Over the front of a quadcopter's main circuit board, a support must carry the middle plate 16 mm above the bottom plate. Heights are from the bottom plate's top, and y runs aft from the craft's centre. M2 screws come up through the bottom plate at x ±20.7, y -39, reaching 3.5 mm above it; two more come down through the middle plate at x ±9, y -28.3, reaching 2.8 mm below its underside. The board between is 29 mm wide with its top at 10.2 mm, and a plug on it at y -39 to -35 stands almost to the middle plate. Speed controllers come to y -43.2, and side covers stand 19 mm from the centreline behind y -33.8. At full thrust the upper body presses down with up to 15 N. It is in plain view, and 5,000 a year are needed.

The lower screws lie 10.7 mm ahead of the upper ones, so the legs lean aft. The crossbar then passes behind the tall plug.

- The opening is 32 mm wide, 1.5 mm clear of the board each side, and the 2.8 mm bar runs 3 mm above it.
- The legs are 2.5 mm thick and stay 18.5 mm from the centreline, inside the side covers. Only the feet reach out to 23.2 mm, to take the screws.
- Feet 3.5 mm high and the 2.8 mm bar take the M2 threads directly, over the screws' full reach.

Half the load at the full offset is 7.5 x 10.7 = 80 N mm. On a leg section of 2.5 x 3.5 mm that is 16 MPa at most, far below the yield of 6061-T6. The alloy mills cleanly and anodises well for a visible part. The slant is cut from the block's ends and the opening from the front.

The model, in CadQuery:

```python
"""Arch. The bottom plate's top, from which heights are given, lies at z = 26.5."""

import math
import cadquery as cq

PLATE_Z, PLATE_T = 23.5, 3
PLATE_TOP = PLATE_Z + PLATE_T
MID_Z = 42.5
M2 = 2
ARCH_FOOT = (20.7, -39)
ARCH_SCREW = (9, -28.3)
ARCH_IN, ARCH_OUT, ARCH_FLANGE, ARCH_FLANGE_H, ARCH_BAR = 16, 18.5, 23.2, 3.5, 2.8
ARCH_SIDE = [(-25.6, MID_Z), (-31, MID_Z), (-31, 38.8, 2), (-35, 34.5, 2), (-43, 34.5, 0.5), (-43, PLATE_TOP), (-34.4, PLATE_TOP), (-34, 30.5, 2), (-25.6, 39.3)]


def pair(*points):
    """Each point and its mirror image in x."""
    return [(side * p[0], *p[1:]) for p in points for side in (1, -1)]


def whole(half):
    """A full outline from its half on +x."""
    return [*half, *((-p[0], *p[1:]) for p in reversed(half))]


def outline(corners, plane="XY"):
    """A closed wire through corners (x, y) or (x, y, radius)."""
    points = [cq.Vector(*c[:2]) for c in corners]
    wire = cq.Workplane(plane)
    for k, (p, corner) in enumerate(zip(points, corners)):
        a, b = (points[k - 1] - p).normalized(), (points[(k + 1) % len(points)] - p).normalized()
        half, r = a.getAngle(b) / 2, corner[2] if len(corner) > 2 else 0
        start = p + a * (r / math.tan(half)) if r else p
        wire = wire.lineTo(start.x, start.y) if k else wire.moveTo(start.x, start.y)
        if r:
            middle = p + (a + b).normalized() * (r * (1 / math.sin(half) - 1))
            end = p + b * (r / math.tan(half))
            wire = wire.threePointArc((middle.x, middle.y), (end.x, end.y))
    return wire.close()


ARCH_FRONT = whole([(ARCH_IN, MID_Z - ARCH_BAR, 2), (ARCH_IN, PLATE_TOP), (ARCH_FLANGE, PLATE_TOP), (ARCH_FLANGE, PLATE_TOP + ARCH_FLANGE_H, 0.5), (ARCH_OUT, PLATE_TOP + ARCH_FLANGE_H, 1.6), (ARCH_OUT, MID_Z, 3.5)])

front = outline(ARCH_FRONT, "XZ").extrude(50)
holes = (
    cq.Workplane("XY", origin=(0, 0, PLATE_TOP))
    .pushPoints(pair(ARCH_FOOT, ARCH_SCREW))
    .circle(M2 / 2)
    .extrude(MID_Z)
)

result = outline(ARCH_SIDE, "YZ").extrude(ARCH_FLANGE, both=True).intersect(front).cut(holes)
```
